A belt drives the wrist gear of a small robot, along the outside of its fork and under a thin cover. We need the pulley for the gear's input shaft.

Heights are from the shaft's collar, outward.

- Shaft: 8 mm across and 6.8 mm long, with an M4 thread in its end. The collar is 12 mm across. A key, 2 mm wide and 6 mm long with round ends, stands 0.8 mm proud.
- Belt: HTD 3M, 6 mm wide, running at 3.1 to 9.1 mm. It clears the gear's screw heads by 1.1 mm and must not drift toward the cover.
- Motor pulley: 23 teeth, flanged on its inner side. The wrist gear's input turns 1.3 times slower.
- Cover: its inner face is at 11.4 mm.
- Torque up to 0.29 N m, at up to 4,400 rpm, in both directions.
- The belt is fitted from outside.
- 1,500 a year.

Height is the scarce thing: 11.4 mm from collar to cover, for belt, flange and fastening. The pulley is 10.3 mm tall and keeps 1.1 mm clear. A 13 mm counterbore, 3.3 mm deep, sinks a washer and a button-head M4 screw, so the fastening adds nothing.

The bore is 7 mm long on a 6.8 mm shaft. The washer therefore presses on the pulley, not on the shaft, and clamps it against the collar. A keyway takes the reversing torque. The key's flank sees 0.29 / 0.004 = 72 N on 3.2 mm², about 23 MPa, which aluminium 6061 bears easily.

Thirty teeth give 1.30 to 1. The single flange, 32 mm across and 1 mm thick, is on the cover's side; the motor pulley guards the other. 1.2 mm of belt lies outside the 27.9 mm tooth tips, so the belt's back runs at 30.3 mm. A 30 mm flange ends 0.15 mm below that, and a drifting belt can climb it toward the cover. At 32 mm the flange stands 0.85 mm above the belt's back, and there is room for it under the cover. The belt is laid in first, and the pulley is pushed into it from outside. The piece is turned, grooved on the mill, broached and anodised.

CAD program (FreeCAD, mm):

```python
"""J5 pulley, for the wrist gear's input shaft. The shaft's collar is at z = 6, and z points outward, to the cover."""

import FreeCAD as App
import Part
from FreeCAD import Vector
from math import cos, pi, radians, sin, sqrt


def polar(r, angle):
    return Vector(r * cos(radians(angle)), r * sin(radians(angle)), 0)


# the belt, and the groove of its pulleys
PITCH, CORD_LINE, DEPTH, ROOT_R, TIP_R, FLANK = 3, 0.38, 1.28, 0.91, 0.3, 15
TEETH = 30


def pitch_radius(teeth):
    return teeth * PITCH / 2 / pi


def tip_d(teeth):
    return round(2 * (pitch_radius(teeth) - CORD_LINE), 2)


J5_SHAFT, J5_SHAFT_Z = 8, (6, 13)  # an end screw draws the J5 pulley against its shaft's collar
KEY_WIDTH, KEY_HUB = 2, 1  # DIN 6885 A: how deep the hub's keyway is
FLANGE_D, FLANGE_Z = 32, (15.3, 16.3)
RECESS_D = 13
EDGE = 0.3


def slab(x0, x1, y0, y1, z0, z1):
    return Part.makeBox(x1 - x0, y1 - y0, z1 - z0, Vector(x0, y0, z0))


def turned(points):
    """A solid turned about the z axis from its (radius, z) contour."""
    corners = [Vector(r, 0, z) for r, z in points]
    face = Part.Face(Part.makePolygon(corners + corners[:1]))
    return face.revolve(Vector(0, 0, 0), Vector(0, 0, 1), 360)


def groove_side():
    """One side of a groove on the x axis: its root, both ends of its flank, the middle of its tip's arc, and where it meets the rim."""
    rim = tip_d(TEETH) / 2
    root, flank, across = Vector(rim - DEPTH + ROOT_R, 0, 0), polar(1, FLANK), polar(1, FLANK + 90)
    start = root + across * (ROOT_R + TIP_R)
    along = start.dot(flank)
    tip = start + flank * (sqrt(along**2 - start.Length**2 + (rim - TIP_R) ** 2) - along)
    outward = tip * (1 / tip.Length)
    middle = outward - across
    middle = tip + middle * (TIP_R / middle.Length)
    return root - Vector(ROOT_R, 0, 0), root + across * ROOT_R, tip - across * TIP_R, middle, outward * rim


def mirrored(v):
    return Vector(v.x, -v.y, v.z)


root, low, high, middle, rim = groove_side()
rim_r = tip_d(TEETH) / 2
step = 360 / TEETH
next_rim = App.Rotation(Vector(0, 0, 1), step).multVec(mirrored(rim))

# one groove and the land after it
tooth = [
    Part.Arc(mirrored(rim), mirrored(middle), mirrored(high)).toShape(),
    Part.LineSegment(mirrored(high), mirrored(low)).toShape(),
    Part.Arc(mirrored(low), root, low).toShape(),
    Part.LineSegment(low, high).toShape(),
    Part.Arc(high, middle, rim).toShape(),
    Part.Arc(rim, polar(rim_r, step / 2), next_rim).toShape(),
]
edges = [e.rotated(Vector(0, 0, 0), Vector(0, 0, 1), k * step) for k in range(TEETH) for e in tooth]

z0, z1 = J5_SHAFT_Z
z2, z3 = FLANGE_Z
profile = Part.Face(Part.Wire(edges))
profile.translate(Vector(0, 0, z0))
wheel = profile.extrude(Vector(0, 0, z2 - z0))

# chamfer at the teeth's free end
wheel = wheel.common(Part.makeCone(rim_r - EDGE, rim_r - EDGE + 10, 10, Vector(0, 0, z0)))

flange_r = FLANGE_D / 2
flange = turned([
    (0, z2), (flange_r - EDGE, z2), (flange_r, z2 + EDGE),
    (flange_r, z3 - EDGE), (flange_r - EDGE, z3), (0, z3),
])

bore_r, recess_r = J5_SHAFT / 2, RECESS_D / 2
bore = turned([
    (0, z0), (bore_r + EDGE, z0), (bore_r, z0 + EDGE),
    (bore_r, z1 - EDGE), (bore_r + EDGE, z1), (recess_r, z1),
    (recess_r, z3 - EDGE), (recess_r + EDGE, z3), (0, z3),
])
keyway = slab(0, bore_r + KEY_HUB, -KEY_WIDTH / 2, KEY_WIDTH / 2, 0, 30)

wheel = wheel.fuse(flange).removeSplitter()
wheel = wheel.cut(bore).cut(keyway).removeSplitter()

result = wheel
Part.show(result)
```
